Inside the metal cap of a network jack, an insulating piece must press eight wires home in one squeeze, then lock the cap on against a 50 N pull. Let z run from the underside of the cap's roof toward the jack: wire slots 0.86 wide lie at y ±2.5 and ±5.6 in towers from x ±3.3 to 7.3, with 0.4 thick blades at x ±5.3 from z 3.2 down; the wires' tops must end at z 6.2, and each tower has a window 1.7 wide in its outer face with its catching edge at z 5.8. The cap's inside is about 17 x 14.3 near the roof, with two windows in each x wall at y ±3 to 5.6 and sills at z 0.7, spring guides 6 wide at both y walls, whose springs the piece must keep in, a step 10.8 wide at the +y wall, from y 5.8 and down to z 0.6, and a 9.2 mm cable hole at y 0.3; a clamp's feet slide under the roof at x ±4.8 to 6.2, to z 0.7, and must stop at y -4.1. One per jack makes 1,000,000 a year.

Live wire ends and snaps both call for plastic, so it is moulded in PA6 V0. Eight ribs 0.7 mm thick enter the wire slots. Each is notched 0.7 mm wide round its blade, so it pushes the wire on both sides of it, and is backed by a rib under the cap's roof.

Two hooks on arms 0.85 mm thick lock into the towers. Each overlaps by 0.48 x 1.5 mm, so 25 N presses on it with 35 MPa, close to what damp nylon bears. But the pull acts 0.68 mm off the arm's middle and bends it, which makes 61 MPa in the arm just above the hook, where draft thins it to 0.77 mm, over the 45 or so that damp nylon bears: as drawn, the hooks miss the 50 N. Before the piece is made, the arms must grow to 1.2 mm, which gives 37 MPa there, and the cap's wall must be hollowed 0.35 mm behind them, so that they can still spread. The pull would still swing each hook out by some 0.4 of its 0.48 mm, with only friction against it. So the window's edge must rise toward the roof by 0.3 mm per mm inward from the tower's face, and the hook's top must slope alike, with its tip left at its height: that draws the hook in with 7.5 N, where 7.4 N holds it. This needs a pull test. Four slit fingers with barbs 1.5 mm wide hold the liner over the cap's sills.

Outer walls 0.7 mm thick, 0.45 mm from the towers, keep cut ends off the metal. Channels let the clamp's feet slide, and a stop in each ends their way at y -4.1. Notches round the spring guides centre the piece. The hooks are formed through holes in the roof, so only the fingers need slides.

The part in CadQuery (millimetres):

```python
"""Liner, as it sits in the cap. Here z rises from the tips of the cap's legs to the underside of its roof at 14.4, so the brief's z is 14.4 less this one."""

from math import radians, tan
import cadquery as cq

DRAFT = 0.6
LEAST_DRAFT = 0.5
SHUT_OFF = 3  # lean of an edge at which the halves of a mould pass each other
FIT = 0.1
LIP_Z = 20.1
TOWER_IN = 3.3
TOWER_OUT = 7.3
ROW_X = (TOWER_IN + TOWER_OUT) / 2
PAIR_Y = 4.05
PAIR_PITCH = 3.1
SLOT_YS = [s * PAIR_Y + t * PAIR_PITCH / 2 for s in (1, -1) for t in (1, -1)]
WINDOW_Z = 23.8
BLADE_Z = 26.4
ROOF_Z = 14.4
LEG_Z = 4.9
CAP_ON = LIP_Z - LEG_Z  # height of the cap when it sits on the jack
SILL_Z = 13.7
BORE_R = 4.6
BORE_AT = 0.3
DECK_X = 4.8
DECK_RIM = 0.6
FLANGE_X = 6.2
TOOTH_PITCH = 0.4
GUIDE_X0 = 1.6
GUIDE_X1 = 2.3
GUIDE_Y = 6.65
GUIDE_T = 0.7
OPEN = -2 * TOOTH_PITCH
PEG_Y0 = -3.3
FOOT_X = 4.8
LINER_Y, LINER_IN, LINER_OUT, LINER_Z0, LINER_Z1, LINER_FOOT = 6.6, 7.75, 8.45, 12.8, 13.5, 6.9  # its ends leave room for the gate's vestige
FINGER_Y0, FINGER_Y1, FINGER_Z, FINGER_BARB, SLIT = 3.3, 4.8, 9, 0.5, 0.45
FINGER_CATCH, FINGER_LAND, FINGER_IN = SILL_Z + FIT, 0.3, 7.5
STUFFER_T, STUFFER_GAP, STUFFER_Z = 0.7, 0.35, 8.2
CATCH_ARM, CATCH_T, CATCH_Y, CATCH_X, CATCH_TOP = 1.7, 0.85, 0.75, 6.8, WINDOW_Z - CAP_ON - 0.15  # hook for the tower's window


def block(x0, x1, y0, y1, z0, z1, draft=0):
    """A block with these sizes at z0, narrowing toward z1 by the draft (widening, if that is negative)."""
    dx, dy, dz = abs(x1 - x0), abs(y1 - y0), abs(z1 - z0)
    lean = dz * tan(radians(draft))
    return (
        cq.Workplane("XY")
        .wedge(dx, dz, dy, lean, lean, dx - lean, dy - lean)
        .rotate((0, 0, 0), (1, 0, 0), 90 if z1 > z0 else -90)
        .translate(((x0 + x1) / 2, (y0 + y1) / 2, (z0 + z1) / 2))
    )


def prism(y0, y1, points):
    """An outline in x and z, drawn out along y."""
    return cq.Workplane("XZ", origin=(0, y0, 0)).polyline(points).close().extrude(y0 - y1)


def slope(run, angle):
    return run * tan(radians(angle))


arm, nose, hole = TOWER_OUT, CATCH_TOP - 1.3, CATCH_Y + slope(LINER_Z1 - CATCH_TOP, SHUT_OFF)
liner = (
    block(0, LINER_OUT, 0, LINER_Y, LINER_Z0, LINER_Z1)
    # Notch for the cap's guide, and the ledge that keeps an earth spring in it
    .cut(block(0, GUIDE_X1 + GUIDE_T + FIT, GUIDE_Y - GUIDE_T - FIT, LINER_Y, LINER_Z0, LINER_Z1))
    .union(block(0, GUIDE_X0 - FIT, 0, GUIDE_Y - FIT, LINER_Z0, LINER_Z1))
    # Wall that keeps cut wire ends off the cap
    .union(block(LINER_IN, LINER_OUT, CATCH_ARM + SLIT, LINER_Y, LINER_Z0, LINER_FOOT, LEAST_DRAFT))
    .union(block(LINER_IN, LINER_OUT, CATCH_ARM, LINER_Y, LINER_Z1, ROOF_Z))
    # Finger, slit from the wall, with the barb for the cap's window and a rib behind it
    .cut(block(FINGER_IN - 0.7, LINER_IN, FINGER_Y0 - SLIT, FINGER_Y1 + SLIT, LINER_Z0, LINER_Z1))
    .union(prism(FINGER_Y0, FINGER_Y1, [(LINER_OUT, FINGER_CATCH), (LINER_OUT + FINGER_BARB, FINGER_CATCH), (LINER_OUT + FINGER_BARB, FINGER_CATCH + FINGER_LAND),
                                        (LINER_OUT, ROOF_Z), (FINGER_IN, ROOF_Z), (FINGER_IN, LINER_Z0), (LINER_IN + FIT, FINGER_Z)]))
)
for y in (FINGER_Y0 - SLIT, FINGER_Y1):
    liner = liner.cut(block(LINER_IN - 0.5, LINER_OUT + 0.5, y, y + SLIT, FINGER_Z, ROOF_Z, -DRAFT))
# Stuffers that push each wire home on both sides of its blade, each backed by a rib under the cap's roof
for y, rib in zip(SLOT_YS, (DECK_X + DECK_RIM + FIT, TOWER_IN + 0.8)):
    y0, y1 = y - STUFFER_T / 2, y + STUFFER_T / 2
    liner = (
        liner.union(block(TOWER_IN + 0.8, LINER_IN + 0.3, y0, y1, LINER_Z0, STUFFER_Z, DRAFT))
        .cut(block(ROW_X - STUFFER_GAP, ROW_X + STUFFER_GAP, y0, y1, BLADE_Z - CAP_ON + 0.3, STUFFER_Z, -DRAFT))
        .union(block(rib, LINER_IN, y0, y1, LINER_Z1, ROOF_Z))
    )
liner = (
    # Guide between the towers, and a pointed divider for the pairs
    liner.union(block(0, TOWER_IN - 0.3, 3, 5.8, LINER_Z0, LINER_Z0 - 1.5))
    .union(block(1, 2.4, 4.8, 5.8, LINER_Z0, LINER_Z0 - 3.5, 3))
    .mirror("XZ", union=True)
    # Hook for the tower's window
    .cut(block(CATCH_X - 0.6, arm, -hole, hole, LINER_Z0, LINER_Z1))
    .union(block(arm, arm + CATCH_T, -CATCH_ARM, CATCH_ARM, LINER_Z0, nose, LEAST_DRAFT))
    .cut(prism(-CATCH_ARM, CATCH_ARM, [(arm + CATCH_T, CATCH_TOP), (arm + CATCH_T, nose), (arm + 0.45, nose)]))
    .union(prism(-CATCH_Y, CATCH_Y, [(arm + 0.2, CATCH_TOP), (CATCH_X, CATCH_TOP), (CATCH_X, CATCH_TOP - 0.3), (arm + 0.2, nose)]))
    # Channel for the clamp's foot, and the stop that keeps it from backing into the hole in the cap's roof through which it came in
    .cut(block(FOOT_X - FIT, FLANGE_X + FIT, PEG_Y0, 0, LINER_Z1, ROOF_Z))
    .union(block(FOOT_X, FLANGE_X, -SLOT_YS[0] - STUFFER_T / 2, PEG_Y0 + OPEN, LINER_Z1, ROOF_Z))
    .mirror("YZ", union=True)
    .cut(cq.Workplane("XY", origin=(0, BORE_AT, LINER_Z1)).circle(BORE_R).extrude(-2.3))
)

result = liner
```
